- Fixed half of the neck on which a drone's camera head turns.
- Datum: top face and turning axis, mm.
- Two 6804 bearings (20 x 32 x 7): the lower from 16 to 23 below the top, held fast; the upper from 1.6 to 8.6 below, free to slide under a washer that pushes down with 50 N.
- Four M3 studs enter the top at radius 19.25, from -105 degrees in steps of 90, 4 mm deep. They carry everything below.
- A turning cup, 45 outside and 41 inside, rises round the housing to 9.3 below the top. A turning flange lies 25.5 below.
- Load: a head of 0.76 kg hangs on the lower bearing.
- Dust and dew. 120 a year.

Both bearings must share one axis, so the housing is turned from 6061 and both seats are bored in one chucking. It is anodised against dew.

The lower seat is 31.99 JS7, a light press, down to a lip 1.2 thick with a 29 mm bore. The lip carries the head's 7.5 N and the washer's 50 N. The upper seat is 32 H7, so that the outer ring can follow its washer. A short taper joins the two.

Outside, the top 9 mm is 45 across, level with the cup, and closes over its rim with a 0.3 mm gap. Below that the body is 38 across, which leaves 1.5 mm inside the cup and a 3 mm wall round the lower bearing; the rim leaves 6.5 mm round the upper one. Dust must go down through that overlap and up again. The body ends 1.3 mm above the turning flange.

The M3 threads, 5 deep, sit midway in the rim with 1.75 mm of metal on either side. The rim has a small notch in front.

CAD program (FreeCAD, mm):

```python
"""Neck housing."""

from math import cos, radians, sin
import FreeCAD as App
import Part
from FreeCAD import Vector

THICK = 2
PITCH = {2.5: 0.45, 3: 0.5}
ARM_Z = 239
BOX_GAP = 30
FLOOR_Z = ARM_Z - BOX_GAP / 2
BELLY_Z = FLOOR_Z - THICK
HANGER_L = 30
DAMPER_H = 12
FRAME_Z = BELLY_Z - HANGER_L - THICK
FLOAT_Z = FRAME_Z + THICK + DAMPER_H
POST = (7, 14.5, 20)
GEAR_DECK_Z = FLOAT_Z - POST[2] - THICK
NECK_THREAD = 5
NECK_D, NECK_PILLAR_L, NECK_BOLT_R, NECK_BOLT_ANGLE, NECK_SEAM = 45, 15, 19.25, -105, 156
NECK_TOP = GEAR_DECK_Z - NECK_PILLAR_L - THICK
NECK_NOTCH = (4.5, 1.5, 2)
BEARING, BEARING_PRESS, WAVE_WASHER = (20, 32, 7), 0.01, (31.6, 26.4, 0.4, 1.6)  # 6804, and the washer that preloads the pair with 50 N
BEARING_Z, HOUSING_D, HOUSING_LIP, RING_BORE = (142, NECK_TOP - WAVE_WASHER[3] - BEARING[2]), 38, 1.5, 29


def polar(r, angle):
    return r * cos(radians(angle)), r * sin(radians(angle))


def circle_of(r, count, start=0):
    return [polar(r, start + 360 * k / count) for k in range(count)]


def turned(outline):
    """A solid of revolution about z from its (radius, z) corners."""
    points = [Vector(r, 0, z) for r, z in outline]
    face = Part.Face(Part.makePolygon(points + points[:1]))
    return face.revolve(Vector(0, 0, 0), Vector(0, 0, 1), 360)


def tapped(d, depth):
    """A blind thread below z = 0, with two pitches of core hole under it."""
    core, end = (d - PITCH[d]) / 2, depth + 2 * PITCH[d]
    return turned([(0, 0), (d / 2, 0), (d / 2, -depth), (core, -depth), (core, -end), (0, -end - 0.6 * core)])


NECK_BOLTS = circle_of(NECK_BOLT_R, 4, NECK_BOLT_ANGLE)
HOUSING_SEAT, HOUSING_RING = BEARING_Z[0] - NECK_TOP, NECK_SEAM - NECK_TOP
HOUSING_END, HOUSING_STEP = HOUSING_SEAT - HOUSING_LIP + 0.3, HOUSING_SEAT + BEARING[2]


def housing_outline():
    return [(HOUSING_D / 2 - 0.5, HOUSING_END), (HOUSING_D / 2, HOUSING_END + 0.5), (HOUSING_D / 2, HOUSING_RING), (NECK_D / 2 - 0.3, HOUSING_RING),
            (NECK_D / 2, HOUSING_RING + 0.3), (NECK_D / 2, 0)]


def housing_bore():
    """The lower bearing is pressed down to the lip; the upper one slides."""
    seat, tight = BEARING[1] / 2, (BEARING[1] - BEARING_PRESS) / 2
    return [(seat + 0.5, 0), (seat, -0.5), (seat, HOUSING_STEP + 1), (tight, HOUSING_STEP), (tight, HOUSING_SEAT), (RING_BORE / 2, HOUSING_SEAT), (RING_BORE / 2, HOUSING_END)]


def neck_notch():
    width, depth, height = NECK_NOTCH
    box = Part.makeBox(width, 2 * depth, height, Vector(-width / 2, -NECK_D / 2 - depth, -height))
    upright = [e for e in box.Edges if e.BoundBox.ZLength > height / 2]
    return box.makeFillet(1.2, upright)


housing = turned(housing_outline() + housing_bore())
threads = [tapped(3, NECK_THREAD).translated(Vector(x, y, 0)) for x, y in NECK_BOLTS]
housing = housing.cut(threads)
housing = housing.cut(neck_notch())

result = housing
Part.show(result)
```
